A shaken carriage in a water bath is driven by a push rod but must lift straight up and out by hand. This part, fixed to the carriage's side, takes the drive from the rod. Datum: the rod's axis and the outer face of the carriage's side.

- The rod ends in a spool. Its groove is 9 mm in diameter and 2.2 mm wide, centred 11 mm from the face. The groove's flanks are flat out to 17 mm diameter, then slope out to 6.2 mm apart at the rims, which are 22 mm.
- The spool's screw head, 10 mm across, comes within 1.5 mm of the face.
- The side is 1.5 mm stainless 304, plain from 19 mm below the axis to 11 mm above it.
- Push and pull of 55 N, up to 200 times a minute.
- The carriage stands on its own rollers, so the spool must not carry it.
- It is lowered by hand, without sight of the spool, which may have stopped anywhere in its 25 mm stroke.
- With the rod fully out, the carriage is 4.5 mm from the tank's wall.
- Hot water splashes it; 1,000 are needed a year.

The carriage leaves upward, so the slot opens downward. A 2 mm plate fills the 2.2 mm groove with 0.1 mm of play on each face, which keeps the reversals from knocking.

The part is a laser-cut strip of stainless 304, folded into a U. Its two legs are welded to the carriage's side and hold the plate 11 mm out, clear of the screw head. It is 27 mm high, from 17 mm below the axis to 10 mm above, and stays on plain sheet.

The slot is 12 mm wide round the 9 mm neck, and its top stays 2 mm above the neck, so the rollers keep the weight. The mouth flares to 22 mm and finds the spool when it is up to 6.5 mm off centre across the rod. Along the rod only the spool's sloped rims lead the plate in, from up to 2.1 mm off. If the carriage comes down 6 mm or more too far from the rod, the slot can pass over the 10 mm screw head. The spool then cannot pull the carriage, only push it, and jams it against the tank's wall, which leaves 4.5 mm for those 6 mm. So the fork alone does not meet the need to be lowered without sight, and the bath's instructions must add a check before the drive is started: the carriage must stand level, and when pushed away from the rod it must not reach the wall. If it stands high or touches the wall, it has missed the groove and must be lifted and set down again.

Each half takes 27.5 N about 17 mm from its leg: 27.5 x 17 / (27 x 2²/6) = 26 MPa, low for a load that reverses. The weakest section is the 3.5 mm bridge over the slot, which bends too. If the plate's ends turned freely, it would take the whole moment: 27.5 x 17 / (3.5 x 2²/6) = 200 MPa. The welded legs take a good part of that, and if the bridge cracked, each half would still hold on its own leg at 26 MPa.

CAD program (OpenSCAD, mm):

```openscad
// Drive fork. Drops over the spool on the push rod, so that the carriage lifts out with nothing to undo

$fn = 96;

THICK = 2;  // sheet
FORK_W = 48;
FORK_H = 27;
FORK_OUT = 11;
eps = 0.01;

mouth = 10 - FORK_H;
bend = THICK;  // inner radius

// A symmetric outline from its right half.
function both(half) = concat(half, [for (i = [len(half) - 1 : -1 : 0]) [-half[i][0], half[i][1]]]);

// Rounded rectangle, d outside the middle line of the sheet.
module outline(d) {
    r = bend + THICK / 2 + d;
    offset(r = r)
        square([2 * (FORK_OUT + d - r), FORK_W + 2 * (d - r)], center = true);
}

// Sheet bent into a channel that opens towards -x.
module folded() {
    linear_extrude(FORK_H)
        intersection() {
            difference() {
                outline(THICK / 2);
                outline(-THICK / 2);
            }
            translate([0, -FORK_W])
                square([2 * FORK_OUT, 2 * FORK_W]);
        }
}

module slot() {
    polygon(both([[11, mouth - eps], [11, mouth], [6, -8], [6, 0.5]]));
    translate([0, 0.5])
        circle(6);
}

difference() {
    translate([0, 0, mouth])
        folded();
    rotate([90, 0, 90])
        linear_extrude(2 * FORK_OUT)
            slot();
}
```
